Output of a robot joint: it passes the torque from the bearing's inner ring to the next link. Depths count from the link's face.

- Peak torque 1,147 N m, either way, with no slip.
- Link: 80 mm pilot bore, 12 mm floor, twelve M8 × 25 screws on a 58 mm radius. A locating pin with a 6 mm shank, 6 mm long, sits at 47 mm radius, 7.5° anticlockwise from a bearing screw, seen from the link.
- Bearing: inner ring's face at 14 mm, bore 100 mm. Twelve M8 × 30 screws on a 58 mm radius clamp it and a torque sensor behind it.
- The sensor's gauges lie at 29.4 mm depth inside that bore; stay 1 mm clear.
- A lip seal for a 148 mm track runs between 6 and 12 mm.
- A cable tube, 25 mm outside and 20 inside, ends here on the axis. A sealed gauge lead needs a 3.4 mm hole at 35 mm radius, in line with the bearing screw opposite the one beside the pin.
- Grease inside, dust and water outside. All screws are class 12.9 and set with a sealing threadlocker; a shut bead of flange sealant outside the holes closes the link's face.
- 400 a year.

Seal track, bearing spigot and tube bore must run true to each other, so all three are turned from the bearing's side in one chucking. The link's face and the pilot follow in a second, with the spigot held in soft jaws, and then the holes are drilled. 7075 gives strong threads at low weight. But the bare metal, about 150 HB, is too soft for the lip seal, whose track needs 45 HRC, about 420 HB: dust under the lip would wear a groove, and the joint would leak. So the 148 mm track is hard anodised last, 0.04 mm thick, which makes it about that hard, and polished, with all other faces masked. Half the coat grows outward, so the track is turned to 147.96 mm.

Both screw circles have the same 58 mm radius, so they alternate every 15°. Between a 14 mm counterbore and the next M8 thread about 4 mm of metal remain. The bearing's screw heads are sunk 8.5 mm, below the link's face.

Friction carries the torque: 12 screws × 25 kN × 0.1 × 0.058 m = 1,740 N m, against 1,147. The disc is 14 mm thick, and the link's screws use 13 mm of that as thread.

A 3 mm high pilot centres the link. Behind the disc, a 100 mm spigot fills the bearing's bore with 0.02 mm of grip and ends at 28 mm, 1.4 mm short of the gauges. The 25 mm bore stops at a 20 mm lip, which gives the cable tube a seat.

CAD program (CadQuery, mm):

```python
"""Large output flange. Lies flat on the crossed bearing's inner ring and centres in its bore; it carries the lip seal's track and the next link."""

import math
import cadquery as cq

GAUGE_HOLE = 3.4
PILOT_PLAY = 0.04
CROSS_GRIP = 0.02
PILOT = 2
LEAD_IN = 0.5

tube, bore = 25, 20
cross_bore, cross_width = 140, 16
cross_top = 14
link_d, link_count, link_r = 8, 12, 58
rim_count, rim_r = 12, 58
pilot_r = 40
dowel, dowel_r = 5, 47
rim_sink = 8.5
hub_r = 39
seat_r = 50

DOWEL_SEAT = 6
DOWEL_STEP = 1
CLEAR = 9
HEAD = 13
DRILL_POINT = 140

lip_r = cross_bore / 2 + 4
end = cross_top + cross_width - PILOT
pilot_height = 3
centring_r = pilot_r - PILOT_PLAY / 2
grip_r = seat_r + CROSS_GRIP / 2

# The step at lip_r is the seal's track, at its finished size: hard anodised 0.04 thick and polished, with all other faces masked.
outline = [
    (tube / 2 + LEAD_IN, -end),
    (grip_r - LEAD_IN, -end),
    (grip_r, -end + LEAD_IN),
    (grip_r, -cross_top),
    (lip_r - LEAD_IN, -cross_top),
    (lip_r, -cross_top + LEAD_IN),
    (lip_r, -LEAD_IN),
    (lip_r - LEAD_IN, 0),
    (centring_r, 0),
    (centring_r, pilot_height - LEAD_IN),
    (centring_r - LEAD_IN, pilot_height),
    (bore / 2 + LEAD_IN, pilot_height),
    (bore / 2, pilot_height - LEAD_IN),
    (bore / 2, LEAD_IN),
    (bore / 2 + LEAD_IN, 0),
    (tube / 2, 0),
    (tube / 2, -end + LEAD_IN),
]
flange = cq.Workplane("XZ").polyline(outline).close().revolve(360, (0, 0, 0), (0, 1, 0))

# Screw holes of the next link and of the rim
flange = (
    flange.copyWorkplane(cq.Workplane("XY"))
    .polarArray(link_r, 180 / link_count, 360, link_count)
    .hole(link_d, cross_top)
    .copyWorkplane(cq.Workplane("XY"))
    .polarArray(rim_r, 0, 360, rim_count)
    .cboreHole(CLEAR, HEAD + 1, rim_sink, cross_top)
)

# Reamed dowel seat, with its drilled core below
dowel_turn = math.radians(90 / link_count)
seat = (dowel + DOWEL_STEP) / 2
core = seat - 0.1
deep = DOWEL_SEAT + 1
dowel_hole = (
    cq.Workplane("XZ", origin=(dowel_r * math.cos(dowel_turn), dowel_r * math.sin(dowel_turn), 0))
    .polyline([
        (0, 0),
        (seat, 0),
        (seat, -DOWEL_SEAT),
        (core, -DOWEL_SEAT),
        (core, -deep),
        (0, -deep - core / math.tan(math.radians(DRILL_POINT / 2))),
    ])
    .close()
    .revolve(360, (0, 0, 0), (0, 1, 0))
)
flange = flange.cut(dowel_hole)

# Hole for the gauge's lead
gauge_lead_r = hub_r - 4
result = (
    flange.copyWorkplane(cq.Workplane("XY", origin=(0, 0, pilot_height)))
    .pushPoints([(-gauge_lead_r, 0)])
    .hole(GAUGE_HOLE, end + pilot_height)
)
```
